Four of these carry the motors of a 38 g folding quadcopter, 800,000 a year. From the pivot's axis, with z from the floor, each turns on a 3.4 mm post between a collar at z = 16.3 and a cap at z = 27.3, inside a barrel of 12 mm bore that stops it at 0 and 106 degrees; two ridges in the barrel, with crests 5.8 mm from the axis and tops at z = 19.4, offer a hold at either end, which should yield at about 3 N on the motor. The motor, 7 mm across and 16 long, stands 19.5 mm out with its front face at z = 29.6, pulls upward with up to 0.2 N, and sends two 0.7 mm leads to the pivot, where they leave below the hub through a gap in the barrel's wall. A 9.4 mm cover snaps on below the motor at z = 14, with a hook that catches over a ledge at z = 20.5 and two tongues, 2.4 mm wide, that enter the pod's wall as far as z = 19. The propeller's guard clips to this cover.

Leads and motor both need hollows, and I open them downward, so that a plain core forms them in an ABS moulding without slides. The post's bore widens toward both ends and is drawn from above and below. The beam is 3.8 mm wide with a 2 mm channel, which leaves 0.9 mm walls. Combs in the beam and the hub pinch the leads while the arm is handled.

The motor goes in from below and stops under a cage of four fingers, so its thrust presses it home. A 7.02 mm land centres it and four crush ribs grip it.

The hub turns on a sleeve 10.8 mm long, because a short one would let the motor lean more. For the hold, two slits of about 1 mm free a finger in the hub's wall, 4.6 mm wide and 1.5 mm thick at its root. It carries a 1 mm high tooth with 45 degree flanks, which ride over the ridges. I estimate release at 60 mN m, or 3 N at the motor, still to be tested. The gate is on the outside of the motor pod, just above the lower rim and midway between the cover's hook and one of its tongues, where its mark rubs on nothing and can hold off neither the cover nor its hook.

The model, in CadQuery:

```python
"""Arm."""

import math
import cadquery as cq

DRAFT = 0.7  # degrees, on most faces along a pull
CRUSH = 0.1  # each side, on the ribs of the press fits: twice what a moulded bore varies
MOTOR_R, PIVOT_R = 47.5, 28  # from the middle, on the diagonals
ARM_L = MOTOR_R - PIVOT_R
WALL, PLATE = 0.9, 1  # of the arm's walls, the thinnest that ABS fills; of its roofs and ribs
POST_D, POST_Z, POST_PLAY = 3.4, 21, 0.15  # the half posts of the two shells meet at POST_Z
THRUST_Z = 16.3
DETENT_AT, DETENT_R, DETENT_H = 215, 6.35, 1  # the tooth: degrees from the beam, tip radius, height
DETENT_FLANK = 45
DETENT_LAND = 0.4
FINGER_W, FINGER_T, FINGER_Z, SLIT = 4.6, 1.5, 25.6, 1  # the detent's spring: width, thickness and height of its root. It frees the arm at 60 mN m, 3 N at the pod
HUB_R, HUB_Z, HUB_TOP, HUB_SEAM_Z, SLEEVE_R = 5.7, 17.05, 27.1, 20.4, 2.7
BEAM_W, BEAM_TOP, CHANNEL_W = 3.8, 24.8, 2
LEAD_D, LEAD_Z, LEAD_PINCH = 0.7, 21.6, 0.1  # the motor's leads, AWG 28, lie one over the other in two combs
BEAM_COMB_X, HUB_COMB_AT = 11, 75  # from the pivot; degrees from the beam
HUB_VENT_W, HUB_VENTS = 1.6, [(30, 50), (100, 158), (272, 330)]  # slots in the hub's roof, through which the leads are seen as the arm is set on its post
POD_R, POD_Z, POD_TOP, CAGE_R = 4.7, 14, 30.7, 4.48
POD_BORE, GRIP_Z, GRIP_L = 7.02, 24, 2  # the land that centres the motor; four ribs grip it from there up
WINDOW_Z, WINDOW_ANGLE = 26, 50
DUCT_R = 5.9  # from the motor's axis to the back of the wire duct
LEDGE_R, LEDGE_Z, LEDGE_W = 5.3, 20.5, 2.4  # under the foot cover's hook
TONGUE_W, TONGUE_H = 2.4, 5  # two tongues of the foot cover lie flush in the pod's wall and take the guard's leverage off the hook
MOTOR_D = 7
MOTOR_NOSE = 2.5
MOTOR_Z = POD_TOP - 1.1  # the can's front face
LEAN = math.tan(math.radians(DRAFT))


def polar(r, degrees):
    return r * math.cos(math.radians(degrees)), r * math.sin(math.radians(degrees))


def spin(part, degrees):
    """A part turned about z."""
    return part.rotate((0, 0, 0), (0, 0, 1), degrees)


def turned(*profile):
    """A profile of (radius, z) revolved about z."""
    return cq.Workplane("XZ").polyline(profile).close().revolve(360, (0, 0, 0), (0, 1, 0))


def pin(r, z0, z1, draft=DRAFT):
    """A round boss or hole of radius r at z0, which narrows toward z1."""
    return turned((0, z0), (r, z0), (r - abs(z1 - z0) * math.tan(math.radians(draft)), z1), (0, z1))


def pad(outline, z0, z1, draft=DRAFT):
    """An outline (corners or a sketch) at z0, extruded to z1 and narrowing on the way."""
    if isinstance(outline, list):
        outline = cq.Workplane("XY").polyline(outline).close()
    part = outline.extrude(abs(z1 - z0), taper=draft)
    if z1 < z0:
        part = part.mirror("XY")
    return part.translate((0, 0, z0))


def block(x0, x1, y0, y1, z0, z1, draft=DRAFT):
    return pad([(x0, y0), (x1, y0), (x1, y1), (x0, y1)], z0, z1, draft)


def across(profile, width):
    """A profile of (x, z), extruded to that width about y = 0."""
    return cq.Workplane("XZ").polyline(profile).close().extrude(width / 2, both=True)


def arc_slots(r, width, spans, z0, z1):
    """Round-ended slots along a circle, each between two angles."""
    slots = []
    inner, outer = r - width / 2, r + width / 2
    for start, end in spans:
        middle = (start + end) / 2
        plan = (
            cq.Workplane("XY")
            .moveTo(*polar(outer, start))
            .threePointArc(polar(outer, middle), polar(outer, end))
            .tangentArcPoint(polar(inner, end), relative=False)
            .threePointArc(polar(inner, middle), polar(inner, start))
            .tangentArcPoint(polar(outer, start), relative=False)
            .close()
        )
        slots.append(pad(plan, z0, z1, 2))
    return slots


def crush_rib(face, mouth, end):
    """A sharp rib in the wall of a socket, whose guest has its face at x = face. It rises from the mouth's side."""
    rows = ((mouth, face + 0.1), (mouth + 0.8, face - CRUSH), (end, face - CRUSH))
    sections = [
        cq.Wire.makePolygon([(face + 0.35, -0.5, z), (face + 0.35, 0.5, z), (tip, 0, z)], close=True)
        for z, tip in rows
    ]
    return cq.Workplane(obj=cq.Solid.makeLoft(sections, True))


def comb(width, root, mouth, floor, lead_d):
    """A rib across y = 0 from z = root to mouth, with a funnel at its mouth and a slit from there to z = floor that pinches leads of that diameter."""
    half, way = (lead_d - LEAD_PINCH) / 2, math.copysign(1, mouth - root)
    slit = [(half, floor), (half + 0.02, mouth - way * 0.5), (half + 0.35, mouth), (half + 0.35, mouth + way)]
    thick = PLATE / 2 + abs(mouth - root) * LEAN
    return block(-width / 2, width / 2, -thick, thick, root, mouth).cut(across(both_sides(slit), 4))


def both_sides(half):
    """A right half, from the centre line round to it again, and its mirror image."""
    return half + [(-x, y) for x, y in half[::-1] if x]


ARM_LAY = 180 - DETENT_AT  # an arm lies in its mould with the detent finger toward -x
FLANK_RUN = 1 / math.tan(math.radians(DETENT_FLANK))


def tooth_plan():
    """The detent's tooth, on the +x side of the pivot."""
    land, foot, tip = DETENT_LAND / 2, HUB_R - 0.2, DETENT_R
    wide = land + (tip - foot) * FLANK_RUN
    return [(foot, -wide), (tip, -land), (tip, land), (foot, wide)]


def under_beam():
    return across([(-HUB_R - 30, POD_Z - 1), (ARM_L - DUCT_R + 0.02, POD_Z - 1), (ARM_L - DUCT_R - 0.1, HUB_Z), (-HUB_R - 30, HUB_Z)], 60)


LANE_R = (SLEEVE_R + HUB_R - WALL) / 2  # the middle of the ring groove in the hub


def arm_rooms():
    """All that is hollow in an arm, open downward: the wire's way, the motor's seat and the slits beside the detent finger."""
    ceiling, inside, seat = HUB_TOP - PLATE, HUB_R - WALL - 0.05, POD_BORE / 2
    rooms = turned((0, HUB_Z - 1), (inside + 0.03, HUB_Z - 1), (inside - 0.18, ceiling), (SLEEVE_R + 0.11, ceiling), (SLEEVE_R, THRUST_Z + 0.03), (0, THRUST_Z + 0.03))

    # the finger thickens toward its root, which is tied to the sleeve
    finger = turned((inside, HUB_Z), (HUB_R - 0.17 - FINGER_T, FINGER_Z), (SLEEVE_R, FINGER_Z), (SLEEVE_R, HUB_TOP), (HUB_R, HUB_TOP), (HUB_R, HUB_Z))
    sector = block(0, HUB_R, -FINGER_W / 2 - 0.1, FINGER_W / 2 + 0.1, HUB_Z, HUB_TOP, 0)
    rooms = rooms.cut(finger.intersect(spin(sector, DETENT_AT)))

    slit = block(SLEEVE_R - 0.2, HUB_R + 0.4, FINGER_W / 2 - 0.1, FINGER_W / 2 + SLIT + 0.1, HUB_Z - 1, FINGER_Z)
    for side in (slit, slit.mirror("XZ")):
        rooms = rooms.union(spin(side, DETENT_AT))

    rooms = rooms.union(block(inside - 0.7, ARM_L, -CHANNEL_W / 2, CHANNEL_W / 2, POD_Z - 0.5, BEAM_TOP - PLATE, 0.7))

    wide = POD_R - WALL
    socket = turned((0, POD_Z - 0.5), (wide, POD_Z - 0.5), (wide - 0.1, GRIP_Z - 0.8), (seat, GRIP_Z), (seat, GRIP_Z + GRIP_L), (seat - 0.034, MOTOR_Z), (0, MOTOR_Z))
    tongues = block(-TONGUE_W / 2 - 0.06, TONGUE_W / 2 + 0.06, -POD_R - 0.5, POD_R + 0.5, POD_Z - 0.5, POD_Z + TONGUE_H + 0.2)
    return rooms.union(socket.translate((ARM_L, 0, 0))).union(tongues.translate((ARM_L, 0, 0)))


def make_arm():
    bore, step = (POST_D + POST_PLAY) / 2, HUB_R - 0.035
    pod_at = (ARM_L, 0, 0)
    arm = (
        block(0, ARM_L, -BEAM_W / 2, BEAM_W / 2, POD_Z, BEAM_TOP)
        .edges("|X and >Z")
        .fillet(0.7)
        .cut(under_beam())
        .union(turned((0, HUB_Z), (HUB_R, HUB_Z), (step, HUB_SEAM_Z), (step - 0.08, HUB_SEAM_Z + 0.05), (step - 0.15, HUB_TOP), (0, HUB_TOP)))
        .union(pin(SLEEVE_R + 0.1, HUB_Z, THRUST_Z))  # the sleeve's foot
    )

    pod = turned((0, POD_Z), (POD_R, POD_Z), (POD_R - 0.1, BEAM_TOP + 0.1), (CAGE_R, BEAM_TOP + 0.2), (CAGE_R - 0.05, POD_TOP - 0.9), (CAGE_R - 0.6, POD_TOP), (0, POD_TOP))
    ledge = block(0, LEDGE_R, -LEDGE_W / 2, LEDGE_W / 2, POD_Z, LEDGE_Z)
    arm = (
        arm.union(pod.translate(pod_at))
        .union(ledge.translate(pod_at))
        .cut(pin(MOTOR_NOSE / 2 + 0.35, POD_TOP, MOTOR_Z - 1).translate(pod_at))
    )

    # windows between the four fingers of the cage
    edge, out = POD_BORE / 2 - 0.1, POD_R + 2
    window = pad([polar(edge, -WINDOW_ANGLE / 2), polar(out, -WINDOW_ANGLE / 2), polar(out, WINDOW_ANGLE / 2), polar(edge, WINDOW_ANGLE / 2)], POD_TOP + 0.1, WINDOW_Z, 2)
    for angle in (45, 135, 225, 315):
        arm = arm.cut(spin(window, angle).translate(pod_at))

    arm = arm.cut(arm_rooms())

    # under the fingers, and up to the cage's roof, so that the core draws past them
    rib = crush_rib(MOTOR_D / 2, GRIP_Z, MOTOR_Z + 0.1)
    for angle in (0, 90, 180, 270):
        arm = arm.union(spin(rib, angle).translate(pod_at))

    beam_comb = comb(CHANNEL_W + 0.4, BEAM_TOP - PLATE + 0.1, LEAD_Z - 1.5, LEAD_Z + 1, LEAD_D)
    arm = arm.union(spin(beam_comb, 90).translate((BEAM_COMB_X, 0, 0)))

    for slot in arc_slots(LANE_R - 0.05, HUB_VENT_W, HUB_VENTS, HUB_TOP, HUB_TOP - PLATE):
        arm = arm.cut(slot)

    hub_comb = comb(HUB_R - SLEEVE_R - 0.3, HUB_TOP - PLATE + 0.1, LEAD_Z - 1.5, LEAD_Z + 1, LEAD_D)
    arm = (
        arm.union(spin(hub_comb.translate((LANE_R, 0, 0)), HUB_COMB_AT))
        .cut(turned((0, THRUST_Z), (bore + 0.3, THRUST_Z), (bore + 0.05, THRUST_Z + 0.3), (bore, POST_Z), (bore + 0.08, HUB_TOP - 0.3), (bore + 0.4, HUB_TOP), (0, HUB_TOP)))
        .union(spin(pad(tooth_plan(), HUB_Z, HUB_Z + DETENT_H, 0), DETENT_AT))
    )
    return spin(arm, ARM_LAY)


result = make_arm()
```
